Inside a conveyor drum, this part closes the motor's rear end and joins it to a fixed shaft. Positions are from the motor housing's rear face.

- Housing: a recess 138 mm across and 5 mm deep; four M6 threads on a 160 mm circle, 45° from the key.
- Rotor bearing: 47 mm outside, from 9 mm ahead to 5 mm behind; it must slide. A wave washer, 39.2 to 46.6 mm across and 2.2 mm high, pushes it from behind.
- Steel shaft: 38.035 mm, from 10 mm behind to a 48 mm shoulder at 54 mm. Its key is 10 mm wide and 32 mm long, centred at 32 mm, with its top 22 mm from the axis.
- Loads: 5,750 N × 0.057 m = 328 N m bending; up to 306 N m torque.
- Room: 90 mm from the axis, as a scoop turns outside; 17 mm ahead of the face.
- In oil, -25 to 130 °C.
- 3,000 a year.

Two jobs meet here: the flange holds a sliding rotor bearing, and passes 328 N m from the fixed shaft to the motor housing.

It is sand-cast iron, turned, and ground in the socket. The 38 mm socket grips the shaft by 0.035 mm. Aluminium would lose that grip: from 20 to 130 °C it outgrows steel by 11 × 10⁻⁶ × 110 × 38 = 0.046 mm. Iron grows about as steel does. A broached keyway backs up the fit against torque.

A cone joins the 68 mm boss to the 174 mm flange. It carries the bending along its wall, where a flat cover would flex as a plate. The hollow inside it leaves a wall of about 7 to 9 mm, in place of a heavy lump of iron.

The bearing's seat is 47 mm, without interference. It ends in a shoulder 7.2 mm behind the face, just where the fitted wave washer needs its support. A spigot of 137.94 mm, 4 mm long, centres everything in the housing and doesn't touch the recess's floor.

The model, in CadQuery:

```python
"""Rear flange. Closes the motor, and carries the rotor's floating bearing and the rear shaft."""

import math
import cadquery as cq

HUB_KEYWAY = 3.3
KEYWAY_R = 0.5
GEARBOX_DRAFT = 2
CAST_R = 4
MOTOR_FLANGE_D = 174
COVER_FLANGE_T = 10
MOTOR_SCREW_CIRCLE = 160
MOTOR_SCREWS = 4
MOTOR_HOLE_D = 6.6
REGISTER_D, REGISTER_L, REGISTER_PLAY = 138, 4, 0.06  # H8/h8
ROTOR_REAR_BEARING = (20, 47, 14)
WAVE_H = 2.2
REAR_HUB_D, REAR_HUB_FROM, REAR_HUB_TO, REAR_BOSS_D, REAR_BOSS_L, REAR_CONE_T = 64, -10, 54, 68, 12, 10
REAR_BEARING_AT = -9
SOCKET_D = 38
REAR_KEY = (10, 8, 32)


def tan(degrees):
    return math.tan(math.radians(degrees))


def outline(*corners):
    """A closed outline, as a rule the half section (radius, z) of a round piece. A third number rounds that corner."""
    points = [corner[:2] for corner in corners]
    shape = cq.Sketch().polygon(points + points[:1])
    for u, v, radius in (corner for corner in corners if len(corner) == 3):
        shape = shape.reset().vertices(cq.selectors.NearestToPointSelector((u, v, 0))).fillet(radius)
    return shape.reset()


def rear_flange_inside():
    """The cast hollow between the rear flange's hub and its spigot."""
    hub, mouth, tip = REAR_HUB_D / 2, REGISTER_D / 2 - 7, REAR_HUB_TO - REAR_BOSS_L - REAR_CONE_T
    return [(hub, REAR_HUB_FROM), (hub + (tip - REAR_HUB_FROM) * tan(GEARBOX_DRAFT), tip + 2, 4), (mouth - 0.5, COVER_FLANGE_T - 5, 5), (mouth, -REGISTER_L)]


boss, flange, register, socket = REAR_BOSS_D / 2, MOTOR_FLANGE_D / 2, (REGISTER_D - REGISTER_PLAY) / 2, SOCKET_D / 2
seat, floor = ROTOR_REAR_BEARING[1] / 2, REAR_BEARING_AT + ROTOR_REAR_BEARING[2] + WAVE_H

section = outline(
    (seat + 0.5, REAR_HUB_FROM), *rear_flange_inside(), (register - 0.5, -REGISTER_L), (register, 0.5 - REGISTER_L), (register, 0),
    (flange - 0.5, 0), (flange, 0.5), (flange, COVER_FLANGE_T - 0.5), (flange - 0.5, COVER_FLANGE_T), (register, COVER_FLANGE_T, CAST_R),
    (boss, REAR_HUB_TO - REAR_BOSS_L, CAST_R), (boss, REAR_HUB_TO - 1), (boss - 1, REAR_HUB_TO),
    (socket + 1, REAR_HUB_TO), (socket, REAR_HUB_TO - 1), (socket, floor), (seat, floor), (seat, REAR_HUB_FROM + 1))

keyway = (
    cq.Workplane("XY")
    .box(socket + HUB_KEYWAY, REAR_KEY[0], REAR_HUB_TO, centered=(False, True, False))
    .edges("|Z").fillet(KEYWAY_R)
)

screw_holes = (
    cq.Workplane("XY")
    .polarArray(MOTOR_SCREW_CIRCLE / 2, 45, 360, MOTOR_SCREWS)
    .circle(MOTOR_HOLE_D / 2)
    .extrude(COVER_FLANGE_T)
)

cover = (
    cq.Workplane("XZ")
    .placeSketch(section)
    .revolve(360, (0, 0, 0), (0, 1, 0))
    .cut(keyway)
    .cut(screw_holes)
)

result = cover
```
